We need the plate that a stacker's steered drive unit hangs from. Datum: steering axis, x rearward, mm.

- Slewing bearing below: 240 outside, twelve M8 on 217 from 15°; everything inside 178 turns.
- Steering gearhead on top at (171, 0): spigot 80, four M8 on 102 at 45°.
- Encoder on top, same radius at 50°: spigot 66, three M5 on 80 from 90°. Both gear into the turning part.
- M20 tie rods on pillars: (-140, ±300), (60, ±350), (260, ±250).
- M20 ballast rods: (-110, ±200).
- Tower feet, M8: (10, ±412), (170, ±412), (330, ±412).
- Stop pins 12: (23, ±127). Switches M12: (0, ±129).
- Cable sleeves, hole 24: (110, 245), (110, 280). Cable ducts 44: (-200, ±381).

The wheel pushes up with 15 kN. Free room: 450 to each side, 265 forward with corners rounded at 147, 435 rearward. 150 a year.

Bearing, gearhead and encoder must sit true to each other, since gears join them. So the outline is plasma-cut from 30 mm S355, and their three seats are then milled in one set-up.

The bearing sits 5 mm deep in a 240.2 mm recess in the underside, which centres it and leaves its screws only to clamp. A 188 mm opening keeps clear of the turning ring.

As a beam over the 700 mm between the middle tie rods, 15 kN gives 2.6 kN·m. At the axis the openings leave about 370 mm of width, and the stress is about 50 MPa. The thickness also takes blind M8 threads 20 mm deep, so gearhead and tower feet are screwed down from above.

The stop pins' holes are 0.04 mm under size, so that every pin is tight. The plate measures 640 x 870 mm, with 150 mm front corners that follow the room. The cable ducts cut into these corners as open notches.

The part in CadQuery (millimetres):

```python
"""Drive plate. The steering axis stands at x = -1190, y = 0, and the underside lies on z = 0."""

import math
import cadquery as cq

BOTH = (-1, 1)
PITCH = {3: 0.5, 4: 0.7, 5: 0.8, 6: 1, 8: 1.25, 10: 1.5, 12: 1.75, 16: 2, 20: 2.5, 24: 3}
CLEAR = {3: 3.4, 4: 4.5, 5: 5.5, 6: 6.6, 8: 9, 10: 11, 12: 13.5, 16: 17.5, 20: 22}


def pairs(*spots):
    """Each spot and its mirror image across the truck's middle."""
    return [(x, side * y) for x, y in spots for side in BOTH]


def ring_of(diameter, count, start=0):
    return [(diameter / 2 * math.cos(a), diameter / 2 * math.sin(a)) for a in (math.radians(start + 360 * k / count) for k in range(count))]


WAY_D = 24
DUCTS, DUCT_NOTCH = pairs((-1390, 381)), 44  # scanner and bumper leads rise here
STEER_X = -1190
SLAB_FRONT = -1440
SLAB_Y = 435
SLAB_R = 150
CHARGE_WAYS = [(-1080, 280), (-1080, 245)]  # the charging cables rise here
TIE_RODS = pairs((-1330, 300), (-1130, 350), (-930, 250))
PLATE_T = 30
PLATE_REAR = -800
NOSE_RODS = pairs((-1300, 200))
SLEW_OD = 240
SLEW_TRACK = 178
SLEW_SINK = 5
SLEW_SEAT = SLEW_OD + 0.2
SLEW_OUTER = ring_of(217, 12, 15)
STEER_MODULE, TABLE_TEETH, STEER_TEETH = 3, 95, 19
STEER_CENTRES = STEER_MODULE * (TABLE_TEETH + STEER_TEETH) / 2
GEARHEAD_D, GEARHEAD_SCREWS = 80, ring_of(102, 4, 45)
SENDER_ANGLE = 50
SENDER_D = 66
SENDER_SCREWS = ring_of(80, 3, 90)
SENDER_AT = ring_of(2 * STEER_CENTRES, 1, SENDER_ANGLE)[0]
STEER_RANGE = 95
STOP_R = 129
STOP_D = 12
STOP_SEAT = STOP_D - 0.04  # reamed under size, so that every pin is tight
STOP_ANGLE = 180 - STEER_RANGE - 2 * math.degrees(math.asin(STOP_D / 2 / STOP_R))
STEER_STOPS = pairs(*ring_of(2 * STOP_R, 1, STOP_ANGLE))
STEER_SWITCHES = pairs((0, STOP_R))
FOOT_SCREWS = [(x, 412) for x in (-1180, -1020, -860)]


def shifted(spots, by):
    return [(x + by[0], y + by[1]) for x, y in spots]


def tapped_holes(d, spots, z, depth):
    """The room of tapped holes below z; each has its core drilled deeper."""
    pitch = PITCH[d]
    core, core_depth = round(d - pitch, 2), depth + 2 * pitch
    room = (
        cq.Workplane("XZ")
        .polyline([
            (0, 0),
            (d / 2, 0),
            (d / 2, -depth),
            (core / 2, -depth),
            (core / 2, -core_depth),
            (0, -core_depth - 0.3 * core),
        ])
        .close()
        .revolve(360, (0, 0), (0, 1))
        .val()
    )
    return cq.Workplane("XY").newObject([room.moved(cq.Location(cq.Vector(x, y, z))) for x, y in spots])


axis = (STEER_X, 0)
gearhead, sender = (STEER_X + STEER_CENTRES, 0), shifted([SENDER_AT], axis)[0]

plate = (
    cq.Workplane("XY", origin=(0, 0, PLATE_T))
    .moveTo((SLAB_FRONT + PLATE_REAR) / 2, 0)
    .rect(PLATE_REAR - SLAB_FRONT, 2 * SLAB_Y)
    .extrude(-PLATE_T)
    .edges("|Z and <X").fillet(SLAB_R)
    .edges("|Z and >X").fillet(20)
    .pushPoints([axis]).hole(SLEW_TRACK + 10)
    .cut(cq.Workplane("XY").pushPoints([axis]).circle(SLEW_SEAT / 2).extrude(SLEW_SINK))
    .pushPoints(shifted(SLEW_OUTER, axis)).hole(CLEAR[8])
    .pushPoints([gearhead]).hole(GEARHEAD_D)
    .pushPoints([sender]).hole(SENDER_D)
    .pushPoints(TIE_RODS).hole(CLEAR[20])
    .pushPoints(shifted(STEER_STOPS, axis)).hole(STOP_SEAT)
    .pushPoints(shifted(STEER_SWITCHES, axis)).hole(12)
    .pushPoints(CHARGE_WAYS).hole(WAY_D)
    .pushPoints(DUCTS).hole(DUCT_NOTCH)
    .pushPoints(NOSE_RODS).hole(20)
    .cut(tapped_holes(8, shifted(GEARHEAD_SCREWS, gearhead) + pairs(*FOOT_SCREWS), PLATE_T, 20))
    .cut(tapped_holes(5, shifted(SENDER_SCREWS, sender), PLATE_T, 12))
)

result = plate
```
